Design the worktop of a bonding machine: it closes the cabinet and carries everything above. Origin at its centre, x right, y rearward, mm.

- Frame below, 900 x 810; widest clear span 240. M5 from above, flush: (±380, ±390), (±100, ±390), (±135, -100), (±435, -100).
- Pillars, four M5 from below at ±10 about (90, 100), (-372, -48), (±210, -20.5); the last two have a central 4 mm pin.
- M6 from below: (-20, -200), (-20, -90), (210, -155), (210, -90).
- Cable grommets, 36 mm holes: (362, 15), (-320, -110), (85, 262), (332, 245).
- M4 from below: (-275 ±5.5, -40), (-305 ±11, 45).
- M4 from above: (246, 10), (288, 10), (288, -38).
- M3 from above: (255 ±97, 245 ±38), (236 ±63, 245 ±30).
- Earth screw M5: (250, 245).

A person may lean on it with 300 N. 12 a year.

The span and the leaning person set the thickness. On a 100 mm strip, 300 N in the middle of 240 mm gives 18 N·m; 8 mm plate then sees 17 MPa and bends about 0.3 mm. It also leaves depth for threads, so fittings screwed from above need no nuts.

The plate is 6061-T6, 900 x 810 mm with 2 mm corners. A laser cuts the outline and the four 36 mm grommet holes. The small holes are drilled afterwards, since they need true size, threads or sinks. The twelve frame screws are countersunk to leave the top flat.

Pillar and standoff holes have normal clearance: 5.5 mm for M5 and 6.6 mm for M6. Only the two pillars with pins need an exact place, so their holes are reamed to 3.98 mm, in which the pins stay fast. Edges that hands meet are broken before anodising.

The model, in build123d:

```python
"""Deck."""

from collections import namedtuple
from build123d import *

X = Vector(1, 0, 0)
Z = Vector(0, 0, 1)
SIDES = (-1, 1)


def grid(xs, ys, zs):
    return [(x, y, z) for x in xs for y in ys for z in zs]


def both(half, middle=0):
    return (middle - half, middle + half)


CLEAR = {2.5: 2.9, 3: 3.4, 4: 4.5, 5: 5.5, 6: 6.6, 8: 9.0}
SINK_RATIO = 2.24
PIN_L = 12
PIN_PRESS = 3.98
PIN_DRILL = 3.8
PIN_DEPTH = PIN_L / 2 + 2
Series = namedtuple("Series", "pitch slot lip room wall depth floor core boss")
SLOT_6, SLOT_8 = Series(20, 6.2, 1.8, 11, 3.4, 6.1, 5.6, 4.2, 7.8), Series(30, 8.2, 2.2, 16.5, 4.7, 9, 7.8, 6.8, 12)
POST = 40
RAIL_W = 60
CORES, RAIL_CORES = both(SLOT_6.pitch / 2), both(SLOT_8.pitch / 2)
WIDTH = 900
DEPTH = 800
DECK_T = 8
POST_Y = (DEPTH - POST) / 2
OUTER_SLOT_Y = POST_Y + CORES[1]
TOP_RAIL_Y = OUTER_SLOT_Y - RAIL_CORES[1]  # the rail's outer slot lies over the post's, so rail and deck stand 5 proud
DECK_D = 2 * TOP_RAIL_Y + RAIL_W
CROSS_RAIL_X = (150, (WIDTH - RAIL_W) / 2)
STANDOFFS = [(-20, -200), (-20, -90), (210, -155), (210, -90)]
PILLAR = 35
UPRIGHT_X = 210
BEAM_Y = -48
BEAM = (455, 10, 70)
UPRIGHT_Y = BEAM_Y + BEAM[1] + PILLAR / 2
COLUMN_AT = (90, 100)
REEL_POST_AT = (-372, -48)
GUIDE_STAND_AT = (-275, -40)
GUIDE_STAND_PITCH = 11
GROMMET_HOLE = 36
GROMMETS = [(362, 15), (-320, -110), (85, 262), (332, 245)]
IONISER_AT = (258, -52)
DOSE_AT = (-305, 45)
DOSE_PITCH = 22
STAND_FOOT_SCREWS = [(-12, 62), (30, 62), (30, 14)]
JUNCTION_AT = (255, 245)
COVER_SCREWS = grid(both(97), both(38), [0])
DECK_EARTH_AT = (250, 245)
BOARD_AT = (236, 245)
BOARD_SCREWS = grid(both(63), both(30), [0])


def spot(point, way, along=None):
    return Location(Plane(origin=point, x_dir=along, z_dir=way))


def level(points, z):
    return [(p[0], p[1], z) for p in points]


def shifted(points, by):
    return [tuple(Vector(*p) + Vector(*by)) for p in points]


def drill(points, way, d, depth):
    """Holes in a face that looks along way."""
    with Locations(*[spot(p, way) for p in points]):
        Cylinder(d / 2, depth, align=(Align.CENTER, Align.CENTER, Align.MAX), mode=Mode.SUBTRACT)


def bevel(points, way, d, width):
    with Locations(*[spot(p, way) for p in points]):
        Cone(d / 2, d / 2 + width, width, align=(Align.CENTER, Align.CENTER, Align.MAX), mode=Mode.SUBTRACT)


def ream(points, way, d, depth=PIN_DEPTH):
    drill(points, way, d, depth)
    drill(points, way, PIN_DRILL, depth + 0.5)


def countersink(points, way, m, depth):
    drill(points, way, CLEAR[m], depth)
    bevel(points, way, CLEAR[m], (SINK_RATIO * m - CLEAR[m]) / 2)


def pair(at, pitch, way):
    return [tuple(Vector(*at) + way * side * pitch / 2) for side in SIDES]


def cores(at, z):
    return grid(both(CORES[1], at[0]), both(CORES[1], at[1]), [z])


DECK_SCREWS_LONG = [(x, side * OUTER_SLOT_Y) for side in SIDES for x in (-380, -100, 100, 380)]
DECK_SCREWS_CROSS = {side * x: (side * (x + slot), -100) for side in SIDES for x, slot in zip(CROSS_RAIL_X, RAIL_CORES)}
UPRIGHT_FEET = [(side * UPRIGHT_X, UPRIGHT_Y, 0) for side in SIDES]
COLUMN_FEET = [COLUMN_AT, REEL_POST_AT, *UPRIGHT_FEET]

with BuildPart() as part:
    with BuildSketch():
        RectangleRounded(WIDTH, DECK_D, 2)
    extrude(amount=-DECK_T)
    countersink(level([*DECK_SCREWS_LONG, *DECK_SCREWS_CROSS.values()], 0), Z, 5, DECK_T)
    drill([p for at in COLUMN_FEET for p in cores(at, 0)], Z, CLEAR[5], DECK_T)
    drill(level(STANDOFFS, 0), Z, CLEAR[6], DECK_T)
    drill(level(GROMMETS, 0), Z, GROMMET_HOLE, DECK_T)
    ream(UPRIGHT_FEET, Z, PIN_PRESS, DECK_T)
    drill(pair(GUIDE_STAND_AT, GUIDE_STAND_PITCH, X) + pair(DOSE_AT, DOSE_PITCH, X), Z, CLEAR[4], DECK_T)
    drill(shifted(STAND_FOOT_SCREWS, IONISER_AT), Z, 4, DECK_T)
    drill([DECK_EARTH_AT], Z, 5, DECK_T)
    drill(shifted(COVER_SCREWS, JUNCTION_AT) + shifted(BOARD_SCREWS, BOARD_AT), Z, 3, DECK_T)

result = part.part
```
